Rear half of a small pump head's frame. Datum: shaft axis and mid-plane, seen from the front; the mounting face is 13.75 mm behind the mid-plane.

- Drive: M4 threads at (±31.75, -12.7), pegs 4 x 3.5 mm at (±18.5, 0). M4 x 12 screws, driven from the front, must stay captive.
- Front wall: inner face 8.5 mm from this one's.
- Bearing 19 x 5, starting 7.75 behind mid-plane. Inside this wall the rotor sweeps 17.75 mm radius, to 7 behind mid-plane.
- Rods 6 x 14.5 mm at (-36.5, -2), (2, -29), M3 screws from behind.
- Bar, 6 mm square, at (40, -1.5), screwed from the right 9 behind mid-plane. Trigger pin 3 x 16 at (39, -7.8).
- An 8 mm thick cartridge turns on the left rod and must stop at 55°. Its tail face, closed, runs from (-37, -27) to (-33, -12).
- Loads: about 25 N on the bearing, 35 N hand push.
- Ethanol wipes; 3,000 yearly.

Many seats must keep their places relative to one shaft, and one moulding sets them all together. Glass-filled PBT is stiff and suits a wiped housing. Only the bearing seat is bored afterwards, to 19.01 mm, so the outer ring slides in.

The wall is 9.5 mm thick, from the mounting face to its inner face. Solid, it would sink and warp, so it is cored from behind to 2.5 mm skins and ribs about 2 mm thick; the drive hides the pockets. Behind the rotor recess, a solid ring from 15.5 to 20.85 mm radius would be 5.35 mm wide and 6 mm deep, and would sink. A groove from behind splits it, 3.5 mm deep, from 17.5 to 18.85 mm radius, broken by 8 mm bosses round the peg holes; that leaves 2 mm on either side.

A recess of 18.35 mm radius clears the rotor by 0.6 mm. The bearing seat is 5.15 mm deep, and the spare 0.15 mm takes up tolerance.

The M4 screw heads sink into 7.8 mm counterbores from the inside. The front wall then keeps them captive, and 7.25 mm of thread stands out behind.

The rods seat 3 mm deep and are pulled home by their screws. An 8 mm high post meets the cartridge's tail at 55°. It stands near the tail's tip, over 20 mm from the rod, where the stop force is low.

The model, in CadQuery:

```python
"""Back wall."""

import cadquery as cq

DRAFT, RIB = 0.7, 2.5
M3_CLEAR, M4_CLEAR = 3.4, 4.5


def pair(x, *rest):
    return [(-x, *rest), (x, *rest)]


MOUNTS = pair(31.75, -12.7)
PEGS, PEG_D = pair(18.5, 0), 4
HEAD_DEPTH, HEAD_WALL = 27.5, 9.5
FACE = HEAD_DEPTH / 2
INNER = FACE - HEAD_WALL
HEAD_HALF = 43
WALL_OUTLINE = [(-HEAD_HALF, 26, 3), (-HEAD_HALF, -35.5, 4), (8, -35.5, 3), (8, -24.5, 2), (27, -24.5, 1), (HEAD_HALF, -8, 1), (HEAD_HALF, 26, 5)]
BAR = 6
BAR_AT = (40, -1.5)
BAR_SCREW_Z = 9
BAR_PILOT = 2
BAR_PILOT_L = 9.5
HOOK, SPACER_AT, ROD_D, ROD_L = (-36.5, -2), (2, -29), 6, 14.5
ROD_SCREW_Z, MOUNT_SCREW_Z = 10.5, -9
BEARING_D, BEARING_W, BEARING_Z = 19, 5, 7.75  # 6800
ROLLER_CIRCLE = 14
DISC_D = 34
BUSH_FLANGE = 7.5
ROTOR_ROOM = ROLLER_CIRCLE + BUSH_FLANGE / 2 + 0.6
SLIP = 0.12
EDGE = 0.3
BEARING_BORE = BEARING_D + 0.01
BEARING_SEAT, BEARING_LEAD = BEARING_Z + BEARING_W + 0.15, 0.5  # the seats' spare depth takes up the walls' tolerance
HOOK_TAIL = [(-37, -27), (-33, -12)]  # tip and root of the face that meets the stop
TRIGGER_AT = (39, -7.8)
TRIGGER_PIN = 3
TRIGGER_PIN_L = 16
OPEN = 55


def outline(corners):
    """A sketch from corners (x, y, radius)."""
    points = [c[:2] for c in corners]
    sketch = cq.Sketch().polygon([*points, points[0]])
    for x, y, r in corners:
        sketch.reset().vertices(cq.selectors.NearestToPointSelector((x, y, 0))).fillet(r)
    return sketch.reset()


def bar_seat():
    """The notch for the latch bar, with the pilot for its screw."""
    x = HEAD_HALF - BAR
    notch = cq.Workplane(origin=(x, BAR_AT[1], INNER)).box(HEAD_HALF, BAR + SLIP, HEAD_WALL, centered=(False, True, False))
    pilot = cq.Solid.makeCone(
        BAR_PILOT / 2 - 0.05,
        BAR_PILOT / 2 + 0.05,
        BAR_PILOT_L,
        pnt=cq.Vector(x - BAR_PILOT_L, BAR_AT[1], BAR_SCREW_Z),
        dir=cq.Vector(1, 0, 0),
    )
    return notch.union(cq.Workplane(obj=pilot))


def wall_blank():
    """What both walls of the head share, drawn as the front one."""
    rotor_room = (
        cq.Workplane("XZ")
        .polyline([
            (0, 0),
            (ROTOR_ROOM + 0.3, 0),
            (ROTOR_ROOM, BEARING_Z),
            (BEARING_BORE / 2 + EDGE, BEARING_Z),
            (BEARING_BORE / 2, BEARING_Z + BEARING_LEAD),
            (BEARING_BORE / 2, BEARING_SEAT),
            (BEARING_D / 2 - 1, BEARING_SEAT),
            (BEARING_D / 2 - 1, FACE),
            (0, FACE),
        ])
        .close()
        .revolve(360, (0, 0, 0), (0, 1, 0))
    )
    rods = cq.Workplane().pushPoints([HOOK, SPACER_AT]).circle((ROD_D + SLIP) / 2).extrude(ROD_L / 2)
    trigger_pin = cq.Workplane().pushPoints([TRIGGER_AT]).circle((TRIGGER_PIN + SLIP) / 2).extrude((TRIGGER_PIN_L + 0.6) / 2)
    return (
        cq.Workplane(origin=(0, 0, INNER))
        .placeSketch(outline(WALL_OUTLINE))
        .extrude(HEAD_WALL, taper=DRAFT)
        .faces(">Z")
        .edges()
        .fillet(0.7)
        .cut(bar_seat())
        .cut(rotor_room)
        .cut(rods)
        .copyWorkplane(cq.Workplane(origin=(0, 0, FACE)))
        .pushPoints([HOOK, SPACER_AT])
        .cboreHole(M3_CLEAR, 6, FACE - ROD_SCREW_Z)
        .cut(trigger_pin)
    )


def wall_pockets():
    """Coring between the ribs and bosses of a wall: round the rotor, and over it.."""
    inset = cq.Workplane().polyline([c[:2] for c in WALL_OUTLINE]).close().offset2D(-RIB, "intersection").val()
    between = ((HOOK[0] + MOUNTS[0][0]) / 2, (HOOK[1] + MOUNTS[0][1]) / 2)
    ribs = [
        cq.Location((0, 0, 0), (0, 0, 1), angle) * cq.Location((30, 0, 0))
        for angle in (32, 90, 148, 200, 225)
    ]
    outer = (
        cq.Sketch()
        .face(inset)
        .circle(ROTOR_ROOM + RIB, mode="s")
        .push(MOUNTS)
        .circle(11.5 / 2, mode="s")
        .push([HOOK, SPACER_AT])
        .circle(10 / 2, mode="s")
        .push([*PEGS, TRIGGER_AT])
        .circle(8 / 2, mode="s")
        .push([between])
        .circle(2.5, mode="s")
        .push([(HEAD_HALF, BAR_AT[1])])
        .rect(2 * HEAD_HALF, 5, mode="s")
        .rect(2 * BAR + 4, BAR + 4, mode="s")
        .push(ribs)
        .rect(60, 1.8, mode="s")
        .reset()
        .clean()
    )
    inner = (
        cq.Sketch()
        .circle(DISC_D / 2 - 1.5)
        .circle(BEARING_D / 2 + RIB, mode="s")
        .rect(DISC_D, 2, mode="s")
        .rect(2, DISC_D, mode="s")
        .clean()
    )
    groove = (  # splits the ring behind the rotor recess into two 2 mm walls, so that it doesn't sink
        cq.Sketch()
        .circle(ROTOR_ROOM + RIB - 2)
        .circle(DISC_D / 2 - 1.5 + 2, mode="s")
        .push(PEGS)
        .circle(8 / 2, mode="s")
        .reset()
        .clean()
    )
    return [f for f in outer if f.Area() > 15], [*inner, *groove]


wall, (outer, inner) = wall_blank().mirror("XY"), wall_pockets()
for pockets, floor in ((outer, INNER), (inner, BEARING_Z)):
    coring = cq.Workplane().newObject(pockets).extrude(FACE - floor - RIB, taper=1)
    wall = wall.cut(coring.translate((0, 0, -FACE)))

wall = (
    wall.copyWorkplane(cq.Workplane(origin=(0, 0, -INNER)))
    .pushPoints(MOUNTS)
    .cboreHole(M4_CLEAR, 2 * 3.9, -INNER - MOUNT_SCREW_Z)
)

# the hook's tail meets it and ends the swing
swing = cq.Location((*HOOK, -INNER), (0, 0, 1), OPEN)
tip, root = (
    cq.Vector(*(swing * cq.Location((x - HOOK[0], y - HOOK[1], 0))).toTuple()[0])
    for x, y in HOOK_TAIL
)
stop = (
    cq.Workplane(cq.Plane(tip, root - tip, (0, 0, 1)))
    .moveTo(1 + 3 / 2, -4 / 2)
    .rect(3, 4)
    .extrude(2 * INNER - 0.5, taper=0.55)
)
pegs = cq.Workplane(origin=(0, 0, -FACE)).pushPoints(PEGS).circle(PEG_D / 2 + 0.1).extrude(4.2)

result = wall.union(stop).cut(pegs)
```
